An angle sensor reads a small magnet on the rear end of a motor's shaft. Design what joins magnet and shaft, 1,800 a year.

From the shaft's end face, z = 0: the shaft has a central hole, 3 mm in diameter and 3.5 mm deep. The shaft is magnetic steel. The magnet is a disc of 6 × 2.5 mm, magnetised across its diameter. The sensor's board has its underside at z 5.0, and the chip on it, about 0.9 mm thick, wants roughly 1 mm to the magnet.

The piece turns at 4,000 r/min inside a fixed 8.6 mm hole. The magnet has to run true, because any wobble shows up as an angle error, and its field should reach the chip undisturbed.

Brass C360 is chosen because it is non-magnetic: a steel cup would short the magnet's field. Cup and stem are turned in one chucking, so the magnet's seat runs true to the shaft.

The stem is 2.95 mm thick and 3 mm long. In the 3 mm hole that leaves a thin film for adhesive, and 0.5 mm at the bottom, so the shoulder seats on the shaft's end.

The cup's floor is 0.7 mm thick. It holds the magnet off the steel and puts its face at z 3.2, about 0.9 mm from the chip.

A bore of 6.1 mm takes the magnet with room for the bond. The rim covers 2 mm of its 2.5 mm, enough to centre it while it stays the nearest thing to the sensor. At 7.6 mm outside, the cup has a wall of 0.75 mm and turns with 0.5 mm clearance all round.

The model, in CadQuery:

```python
"""Magnet holder."""

import cadquery as cq

LEAD_IN = 0.3
BOND = 0.05
STEM_D = 3
STEM_PLAY = 0.05
STEM_L = 3
SENSOR_MAGNET, HOLDER_D, HOLDER_FLOOR, HOLDER_L = (6, 2.5), 7.6, 0.7, 2.7

holder = (
    cq.Workplane("XY")
    .circle(HOLDER_D / 2)
    .extrude(HOLDER_L)
    .union(cq.Workplane("XY").circle((STEM_D - STEM_PLAY) / 2).extrude(-STEM_L))
    .cut(
        cq.Workplane("XY", origin=(0, 0, HOLDER_FLOOR))
        .circle(SENSOR_MAGNET[0] / 2 + BOND)
        .extrude(HOLDER_L)
    )
    .faces("<Z")
    .edges()
    .chamfer(LEAD_IN)
)

result = holder
```
